This is the rear wall of a box-like fixture that holds two painted tap bodies under a glue tip. x is from the fixture's middle, z from the top of its floor plate.

- Floor plate below, at z 0. Top plate above, underside at z 155. Each sends M4 screws into the wall at x 0, ±80 and ±160, all 6 mm in from the fixture's rear edge. They reach 12 mm in from below and 10 mm from above.
- End walls: inner faces at x ±208.
- Two plastic rests on the front face, 48 wide, 33 high and 14 deep, centred at x ±145, z 129.5. Each has two M4 threads, 28 mm apart, open to the rear.

An operator may press a tap down on a rest with 50 N. The whole fixture rides on a moving table with a weight limit, and is remade when the customer changes products. 300 a year.

Low weight and easy changes speak for phenolic laminate: half the density of aluminium, kind to paint, and routed from sheet without a tool of its own. The wall weighs about 1.1 kg.

It is 416 x 155 mm, to fill the space between floor, top and end walls. A thickness of 12 mm puts the edge screws in the middle, with 4 mm of laminate on each side of an M4 thread. These threads are 14 mm deep, a little more than the screws reach. Laminate can split along its layers, so I wouldn't go thinner here.

The rests are screwed on from behind through countersunk holes, so their front stays free of heads and no head stands out at the rear. 50 N at a rest's front edge, 14 mm out, is held over the 16.5 mm down to its lower edge: 42 N, or 21 N a screw.

The router cuts the outline and breaks the edges; a jig guides the holes.

CAD program (CadQuery, mm):

```python
"""Fixture back."""

from math import radians, tan
import cadquery as cq

BOTH = (-1, 1)
PITCH = {4: 0.7}
CLEARANCE = {4: 4.5}
TABLE_Z = 165
TABLE_HALF, TABLE_DEPTH, TABLE_THICK = 220, 195, 10
FLOOR_THICK = 8
WALL_THICK = 12
WALL_HEIGHT = 155
EDGE_Y = TABLE_DEPTH / 2
FLOOR_Z = TABLE_Z + TABLE_THICK
WALL_Z = FLOOR_Z + FLOOR_THICK
BACK_Y = EDGE_Y - WALL_THICK
STATION_X = 145
BACK_SCREWS_X = [80 * k for k in range(-2, 3)]
LOCATOR_SIZE, LOCATOR_TOP, LOCATOR_FIX = (48, 14, 33), 329, 14

BACK_SCREWS = [(x, EDGE_Y - WALL_THICK / 2) for x in BACK_SCREWS_X]
LOCATOR_Z = LOCATOR_TOP - LOCATOR_SIZE[2] / 2


def tapped(size, depth):
    """The room that drill and tap leave, with its mouth at the origin."""
    r = round(size - PITCH[size], 1) / 2
    drilled = depth + 3 * PITCH[size]
    return (
        cq.Workplane("XZ")
        .polyline([
            (0, 0),
            (size / 2, 0),
            (size / 2, -depth),
            (r, -depth),
            (r, -drilled),
            (0, -drilled - r * tan(radians(31))),
        ])
        .close()
        .revolve(360, (0, 0), (0, 1))
    )


back = (
    cq.Workplane("XY", origin=(0, BACK_Y, 0))
    .box(2 * (TABLE_HALF - WALL_THICK), WALL_THICK, WALL_HEIGHT, centered=(True, False, False))
)

# top and floor
top_hole = tapped(4, 14)
floor_hole = top_hole.mirror("XY")
for x, y in BACK_SCREWS:
    back = back.cut(top_hole.translate((x, y, WALL_HEIGHT)))
    back = back.cut(floor_hole.translate((x, y, 0)))

# locators
back = (
    back.copyWorkplane(cq.Workplane("ZX", origin=(0, EDGE_Y, 0)))
    .pushPoints([(LOCATOR_Z - WALL_Z, a * STATION_X + b * LOCATOR_FIX) for a in BOTH for b in BOTH])
    .cskHole(CLEARANCE[4], round(2.24 * 4, 1), 90)
)

result = back
```
